Used linen and waste, up to 200 N at a time, collect in a removable soft bag that stands on a cabinet floor and is carried away by hand; this piece is the bag's side all round, 6,000 a year. Its mouth hangs inside a rigid opening of 466 x 324 mm with 24 mm corners, on eight hooks that hold 12 mm eyelets with their centres 755 mm above the floor, 119 mm either side of centre on the long sides and 118 mm on the short ones. A separate bottom panel with a 12 mm upturned edge and a 28 mm wide facing at the mouth are sewn to its inside, the eyelets' 13 mm barrels pass through it, and the contents may be wet.

One strip of coated polyester, 1 mm thick, goes right round, so there is a single upright seam. The coating keeps damp in, and the cloth folds flat when the bag is empty.

Opened out, the wall measures 456 x 314 mm with 19 mm corners. That leaves 5 mm to the rigid opening on every side, or 4 mm at the seam, so the mouth hangs freely and a bulging bag can still be unhooked.

The ends overlap by 20 mm, enough for sewing through both layers. The lap lies near a corner on a long side, well away from the nearest eyelet.

The wall is 769 mm high: the bag then stands on the floor, and the hooks only hold its mouth open. The eight 13 mm holes are centred 14 mm below the top edge, in the middle of the 28 mm facing, so two layers of cloth take the pull when a full bag is carried by its eyelets.

CAD program (CadQuery, mm):

```python
"""Bag wall, hanging from its top edge at z = 0; the cabinet floor lies at z = -769."""

from math import radians, sqrt, tan
import cadquery as cq

CABINET = 475
FRAME_H = 720
HINGE_RAIL = 54
END_RAIL = 97
MOUTH_W = 466
MOUTH_R = 24
LIP_Z = 34
MOUTH_L = CABINET - HINGE_RAIL - END_RAIL
HOOK = 6
HOOK_X = 119
HOOK_Y = 118
EYE_BORE = 12
CLOTH = 1
HEM = 28
LAP = 20
BAG_GAP = 5
BAG_W, BAG_L, BAG_R = MOUTH_W - 2 * BAG_GAP, MOUTH_L - 2 * BAG_GAP, MOUTH_R - BAG_GAP
JOGGLE, JOGGLE_X, JOGGLE_UP = 30, BAG_W / 2 - BAG_R - 3, CLOTH + 0.1  # where the wall's end steps out over its start
BAND_START = JOGGLE_X - 2.5
EYE_Z = LIP_Z + HOOK - sqrt(EYE_BORE**2 - HOOK**2) / 2
BAG_H = FRAME_H + EYE_Z + HEM / 2  # the bag stands on the cabinet floor
SIDES = (-1, 1)


def outline(corners):
    """A polygon through (x, y) or (x, y, corner radius), counter-clockwise."""
    points = [c[:2] for c in corners]
    sketch = cq.Sketch().polygon(points + points[:1])
    for x, y, r in [c for c in corners if len(c) == 3]:
        sketch = sketch.vertices(cq.selectors.NearestToPointSelector((x, y, 0))).fillet(r).reset()
    return sketch


height = BAG_H

w, l, r = BAG_W / 2, BAG_L / 2, BAG_R


def edge(t):
    x, y = JOGGLE_X - t * tan(radians(JOGGLE / 2)), l - t
    lap = [(x, y, CLOTH + t), (x - JOGGLE_UP / tan(radians(JOGGLE)), y + JOGGLE_UP, 2 * CLOTH - t), (BAND_START - LAP, y + JOGGLE_UP)]
    return [(BAND_START, y), (t - w, y, r - t), (t - w, -y, r - t), (w - t, -y, r - t), (w - t, y, r - t), *lap]


wall = cq.Workplane("XY").placeSketch(outline(edge(0) + edge(CLOTH)[::-1])).extrude(-height)

# the eight hook places, each bore passing through two opposite walls
end_bores = (
    cq.Workplane("XZ", origin=(0, 0, -HEM / 2))
    .pushPoints([(s * HOOK_X, 0) for s in SIDES])
    .circle((EYE_BORE + 1) / 2)
    .extrude(BAG_L, both=True)
)
side_bores = (
    cq.Workplane("YZ", origin=(0, 0, -HEM / 2))
    .pushPoints([(s * HOOK_Y, 0) for s in SIDES])
    .circle((EYE_BORE + 1) / 2)
    .extrude(BAG_W, both=True)
)

result = wall.cut(end_bores).cut(side_bores)
```
